Design a quarter-turn latch that holds a cover on its gasket on the hull of a waterproof drone. Wet thumbs turn it, clockwise to shut; no tools.

Datum: the hull's face, on the latch's turning axis. There sits an M3 nut with a flange 7.5 mm across and 1 mm high; its screw has a head 5.5 mm across and 3 mm high, and is the axis. Thread lock keeps the screw where it is set, so that its friction holds the latch and opening doesn't unscrew it. The cover's edge runs 4.5 mm from the axis. The cover's top is at 5.2 mm while the gasket is loose, and must be held at 4.2 mm, which takes 14 N. The cover is flat for at least 7 mm in from its edge.

Each craft has 16, so we need 2,400 a year. Fresh and salt water, sun.

At 2,400 a year a small mould pays, and glass-filled PA6 keeps its shape under a standing 14 N. Post, tongue and counterbore have 1.5 degrees of draft.

The post is 8 mm across, which leaves 0.5 mm to the cover's edge. It stands on the nut's flange, so its height over the hull is fixed by metal and not by the gasket. The screw's head sinks into a counterbore with its seat at 4.5 mm, and ends below the top at 8 mm.

The tongue is 6.5 mm wide and reaches about 6.7 mm over the cover. Its underside is at 4.2 mm, but only on a 1.5 mm land. Ahead of that, a 15 degree ramp climbs 1.1 mm to 5.3 mm, just above the loose cover, and a 0.8 mm bevel leads in. So the turn itself squeezes the gasket, and nobody has to press the cover down first.

The part in build123d (millimetres):

```python
"""Cover clip. The screw is the z axis, and the tongue points along +x. It shuts clockwise, and rides up onto the cover by a ramp."""

import math
from build123d import *

NUT_HEAD_T = 1
DOME_T = 2.2
HATCH_T = DOME_T
GASKET_FITTED = 2
CLIP_D = 8
CLIP_H = 8
CLIP_REACH = 8
CLIP_SEAT = 4.5
CLIP_EDGE = 0.4
CLIP_TONGUE, CLIP_LAND, CLIP_RAMP, CLIP_ENTRY = 6.5, 1.5, 15, 0.8  # the tongue's width, its land's width, the ramp's angle in degrees, the bevel
CAP_HEAD = {2: (3.8, 2, 1.5), 2.5: (4.5, 2.5, 2), 3: (5.5, 3, 2.5)}  # diameter, height, key
DRAFT = 1.5


def tan(degrees):
    return math.tan(math.radians(degrees))


under, half = GASKET_FITTED + HATCH_T, CLIP_TONGUE / 2
ramp = CLIP_TONGUE - CLIP_LAND - CLIP_ENTRY
rise = under + ramp * tan(CLIP_RAMP)
with BuildPart() as clip:
    with BuildSketch(Plane.XY.offset(CLIP_H - CLIP_EDGE)):
        SlotCenterPoint((CLIP_REACH / 2, 0), (0, 0), CLIP_TONGUE)
    extrude(amount=under + CLIP_EDGE - CLIP_H, taper=DRAFT)
    with BuildSketch(Plane.YZ):
        Polygon((-half, under), (half - CLIP_LAND, under), (CLIP_ENTRY - half, rise), (-half, rise + CLIP_ENTRY), align=None)
    extrude(amount=2 * CLIP_REACH, both=True, mode=Mode.SUBTRACT)
    with BuildSketch(Plane.XY.offset(CLIP_H - CLIP_EDGE)):
        Circle(CLIP_D / 2)
    extrude(amount=NUT_HEAD_T + CLIP_EDGE - CLIP_H, taper=DRAFT)
    extrude(clip.faces().sort_by(Axis.Z)[-1], CLIP_EDGE, taper=45)
    with BuildSketch(Plane.XY.offset(CLIP_H)):
        Circle(CAP_HEAD[3][0] / 2 + 0.2)
    extrude(amount=CLIP_SEAT - CLIP_H, taper=DRAFT, mode=Mode.SUBTRACT)
    Hole(3.3 / 2)

result = clip.part
```
